A geared motor hangs on one side of a 10 mm steel plate, and its sprocket reaches through a window to drive a chain on the other side. Six M10 bolts on a 230 mm circle come through the motor's flange and through slots that let the unit shift 10 mm either way to tension the chain. This part receives the bolts on the chain side, where no spanner can reach once the machine is closed, and it has to shift with them. The sprocket is up to 165 mm across and must pass through the middle, in a window 168 by 188 mm. The chain's nearest plates run 19 mm from the plate. Chain pull peaks at 9 kN. Make 120 a year.

Six loose nuts would turn and drop out of reach, so one ring carries all six threads. It is laser cut from 12 mm S235, tapped M10 on the 230 mm circle and zinc plated.

Twelve millimetres gives more thread than a standard 8.4 mm nut, which suits the softer steel, and still leaves 7 mm to the chain. The outside is 260 mm and the bore 200.5 mm, so each thread sits in the middle of a band almost 30 mm wide. The bore clears the sprocket by about 18 mm all round. With the unit shifted fully, the band still bears on the plate beyond the window's end.

Friction keeps the setting. Six bolts at roughly 25 kN and a friction of 0.15 hold about 22 kN, against a 9 kN pull.

The model, in FreeCAD:

```python
"""Clamp ring."""

import math
import FreeCAD as App
import Part
from FreeCAD import Vector

REDUCER = dict(flange=260, pcd=230, bolts=6, spigot=200)
CLAMP_RING_T = 12


def polar(r, angle):
    return r * math.cos(math.radians(angle)), r * math.sin(math.radians(angle))


def circle_of(r, count, start=0):
    return [polar(r, start + k * 360 / count) for k in range(count)]


def holes(d, *points):
    """Round holes through the ring."""
    return [Part.makeCylinder(d / 2, t + 2, Vector(x, y, -1)) for x, y in points]


t = CLAMP_RING_T
hole = 10

ring = Part.makeCylinder(REDUCER["flange"] / 2, t)
ring = ring.cut(holes(REDUCER["spigot"] + 0.5, (0, 0)))
ring = ring.cut(holes(hole, *circle_of(REDUCER["pcd"] / 2, REDUCER["bolts"], 30)))

result = ring
Part.show(result)
```
